- Closes most of the rear end of a robot's elbow barrel against spatter and dust.
- Datum: the barrel's axis; y points toward a gearbox beside it.
- Seat: a flat ring of 156 mm outside diameter, cut off at y = −64 and joined on the other side by a box reaching ±56 mm in height. A 1 mm rubber gasket lies on it, to be squeezed to 0.8.
- M4 threads at (37.6, ±60.2), (−47.5, ±52.8) and (70, ±51).
- A tube of 54 mm diameter turns on the axis, ±190°, and comes out through this part.
- The gearbox, 60 mm in diameter at y = 79.4, also comes out, then bends sideways. It stays in place when this part is removed. A second cover begins at its axis.
- No load but handling. 300 a year.

Because the gearbox turns a corner behind the barrel, a plate with a closed hole could not come off over it. The cover therefore ends at the gearbox's axis, 0.15 mm short of it, with a half-round notch of 31 mm radius.

Everything else follows the seat, so gasket and cover share one edge. The hole for the turning tube is 56 mm, which leaves 1 mm all round; the gasket beneath can close that gap. A 20 mm web remains between hole and notch.

The plate is 3 mm S235, stiff enough to press a soft gasket between six screws. All features are flat, so laser cutting makes it in one step with no tool. Its edges are tumbled, since hands meet them, and it is powder-coated against rust. The screw holes are 4.5 mm.

The part in build123d (millimetres):

```python
"""Rear cover. The origin is on the barrel's axis; X is the brief's y, Y runs along the height, and the face at z = 0 lies on the gasket."""

import math
from typing import NamedTuple
from build123d import *

RISE = 200  # height of the barrel's axis in the constants below; the blank is drawn from that axis
AXIS = (0, 0)


def polar(radius, angle, about=AXIS):
    return about[0] + radius * math.cos(math.radians(angle)), about[1] + radius * math.sin(math.radians(angle))


class Wrap(list):
    """Circles (u, v, radius) that an outline wraps anticlockwise."""


BARREL_R = 78
THIN = 3
CAP_SCREWS = {3: (0.5, 5.5, 2.5, 3.4), 4: (0.7, 7, 3, 4.5), 5: (0.8, 8.5, 4, 5.5), 6: (1, 10, 5, 6.6), 8: (1.25, 13, 6, 9), 10: (1.5, 16, 8, 11), 12: (1.75, 18, 10, 13.5)}  # pitch, head, key, clearance hole
J4_MODULE = 1.5
J4_GEAR_TEETH = 75
J4_PINION_TEETH = 31
J4_SET_IN = 0.1
J4_DRIVE_AT = (J4_MODULE * (J4_GEAR_TEETH + J4_PINION_TEETH) / 2 - J4_SET_IN, RISE)
DRIVE_BAY = (46, 14)
DRIVE_BAY_WALL = 10
GEARBOX_BODY = (60, 104)
J4_LINER = (54, 2, 82, 299)
REAR_COVER_FLAT = -64
COVER_SPLIT = 0.3
REAR_SCREWS = [polar(71, a, (0, RISE)) for a in (58, 132, 228, 302)] + [(70, RISE + way * 51) for way in (1, -1)]
GEARBOX_COVER_SCREWS = [(y, RISE + way * z) for y, z in ((89, 51), (128, 41)) for way in (1, -1)]


def spot(axis, at, level):
    """The point whose coordinate along the axis is level, and whose other two are at."""
    point = list(at[:2])
    point.insert("XYZ".index(axis[-1]), level)
    return Vector(*point)


def wrap(corners, inset=0):
    """The circles of an outline, moved inward by inset."""
    if isinstance(corners, Wrap):
        return Wrap((u, v, r - inset) for u, v, r in corners)
    points = [(complex(c[0], c[1]), c[2] if len(c) > 2 else 0) for c in corners]
    if sum((a.conjugate() * b).imag for (a, _), (b, _) in zip(points, points[1:] + points[:1])) < 0:
        points.reverse()
    circles = Wrap()
    for (a, _), (b, r), (c, _) in zip(points[-1:] + points, points, points[1:] + points[:1]):
        come, go = (b - a) / abs(b - a), (c - b) / abs(c - b)
        side = math.copysign(1, (go / come).imag)
        r = side * max(r - side * inset, 0.5) if r else 0
        centre = b + 1j * (come + go) / (1 + (go / come).real) * (r + inset)
        circles.append((centre.real, centre.imag, r))
    return circles


def path(outline, inset=0):
    """For each circle of the outline: where the outline meets it, the middle of its arc, and where it leaves."""
    circles = [(complex(u, v), r) for u, v, r in wrap(outline, inset)]
    ways = [(b - a) / abs(b - a) * complex(math.sqrt(1 - (s := (q - r) / abs(b - a)) ** 2), -s) for (a, r), (b, q) in zip(circles, circles[1:] + circles[:1])]
    out = []
    for (c, r), come, go in zip(circles, ways[-1:] + ways, ways):
        turn = math.atan2((go / come).imag, (go / come).real)
        turn += math.copysign(2 * math.pi, r) if turn * r < 0 else 0
        out.append([(p.real, p.imag) for way in (come, come * complex(math.cos(turn / 2), math.sin(turn / 2)), go) for p in [c - 1j * r * way]])
    return out


def rim(axis, outline, level, inset=0):
    arcs, edges = [[spot(axis, p, level) for p in arc] for arc in path(outline, inset)], []
    for (a, m, b), (c, _, _) in zip(arcs, arcs[1:] + arcs[:1]):
        edges += [Edge.make_three_point_arc(a, m, b)] if (a - b).length > 1e-6 else []
        edges += [Edge.make_line(b, c)] if (b - c).length > 1e-6 else []
    return Wire(edges)


def edges_at(shape, axis, level):
    k = "XYZ".index(axis)
    return [e for e in shape.edges() if all(abs(tuple(e @ t)[k] - level) < 1e-3 for t in (0, 0.5, 1))]


def rod(axis, at, d, start, end, d_end=None, edge=0):
    """A cylinder, or a cone that ends at d_end."""
    plane = Plane(spot(axis, at, start), z_dir=spot(axis, AXIS, end - start))
    solid = Solid.make_cylinder(d / 2, abs(end - start), plane) if d_end is None else Solid.make_cone(d / 2, d_end / 2, abs(end - start), plane)
    return solid.fillet(edge, edges_at(solid, axis, end)) if edge else solid


def spun(profile, axis="Z"):
    """A profile of (radius, level) revolved about the axis."""
    face = Face(rim("Y", [(p[1], p[0], *p[2:]) for p in profile] if axis == "X" else profile, 0))
    return Solid.revolve(face, 360, Axis.X if axis == "X" else Axis.Z)


def sign(side):
    return 1 if side[0] == "+" else -1


class Holes(NamedTuple):
    """Drilled holes. thread: the depth of an ISO thread of size d; sink: diameter and floor of a counterbore."""
    side: str
    spots: list
    d: float
    top: float
    depth: float
    thread: float = 0
    sink: tuple = ()
    reamed: bool = False
    jig: bool = False

    def solids(self):
        form = hole(self.d, self.depth, self.thread, self.reamed, jig=self.jig)
        if self.sink:
            form += rod("Z", AXIS, self.sink[0], 0, -abs(self.sink[1] - self.top))
        return [facing(self.side, at, self.top) * form for at in self.spots]


def facing(side, at=AXIS, level=0, turn=0):
    """The place whose Z points to that side."""
    return Plane(spot(side, at, level), x_dir=(0, 1, 0) if side[1] == "X" else (1, 0, 0), z_dir=spot(side, AXIS, sign(side))).location * Rot(0, 0, turn)


def tap_drill(size, pitch=None):
    return round(size - (pitch or CAP_SCREWS[size][0]) + 0.01, 1)


def hole(d, depth, thread=0, reamed=False, pitch=None, jig=False):
    """A hole from z = 0 downward that ends in the drill's point: 140 degrees on the machines, 118 in a jig."""
    r = (tap_drill(d, pitch) if thread else d - 0.2 * reamed) / 2
    wide = thread or (depth - (0 if jig else 1)) * reamed
    steps = [(d / 2, 0), (d / 2, -wide), (r, -wide)] if wide else [(r, 0)]
    return spun([(0, 0), *steps, *[(r, -depth)] * (wide < depth), (0, -depth - r * math.tan(math.radians(31 if jig else 20)))])


def machine(cuts):
    """Takes the features out of the part that is being built: faces and seats in turn, then all holes."""
    for cut in cuts:
        if not isinstance(cut, Holes):
            add(cut.solids(), mode=Mode.SUBTRACT)
    if holes := [solid for cut in cuts if isinstance(cut, Holes) for solid in cut.solids()]:
        add(holes, mode=Mode.SUBTRACT)


def drive_bay(wall=0):
    """The outline of the room round the J4 gearbox, which opens into the barrel."""
    (y, z), half, r = J4_DRIVE_AT, DRIVE_BAY[0] + wall, DRIVE_BAY[1] + wall
    return [(30, z - half, 0), (y + half, z - half, r), (y + half, z + half, r), (30, z + half, 0)]


def region(outline):
    return Face(rim("Z", outline, 0))


def discs(spots, d):
    return [Face(Wire.make_circle(d / 2, Plane((*at, 0)))) for at in spots]


def loose(spots, size):
    return discs(spots, CAP_SCREWS[size][3])


def blank_of(outline, openings):
    """What the laser cuts."""
    with BuildSketch() as flat:
        add(outline)
        add(openings, mode=Mode.SUBTRACT)
    return flat.sketch


def barrel_end(side, play, split):
    """The barrel's rear face on one side of the gearbox's axis; play is the gap round the liner and the gearbox."""
    middle, screws = J4_DRIVE_AT[0], REAR_SCREWS if side < 0 else GEARBOX_COVER_SCREWS
    face = discs([AXIS], 2 * BARREL_R)[0] + region([(y, z - RISE, r) for y, z, r in drive_bay(DRIVE_BAY_WALL)])
    ends = sorted((middle + side * split / 2, REAR_COVER_FLAT + 0.5 if side < 0 else 200))
    openings = [*discs([AXIS] * (side < 0), J4_LINER[0] + 2 * play), *discs([(middle, 0)], GEARBOX_BODY[0] + 2 * play), *loose([(y, z - RISE) for y, z in screws], 4)]
    return blank_of(face & region([(y, z) for z, way in ((-99, 1), (99, -1)) for y in ends[::way]]), openings)


def rear_cover_blank():
    return barrel_end(-1, 1, COVER_SPLIT)


flat = rear_cover_blank()
thickness = THIN
cuts = ()

with BuildPart() as piece:
    extrude(flat, thickness, dir=(0, 0, 1))
    machine(cuts)

result = piece.part
```
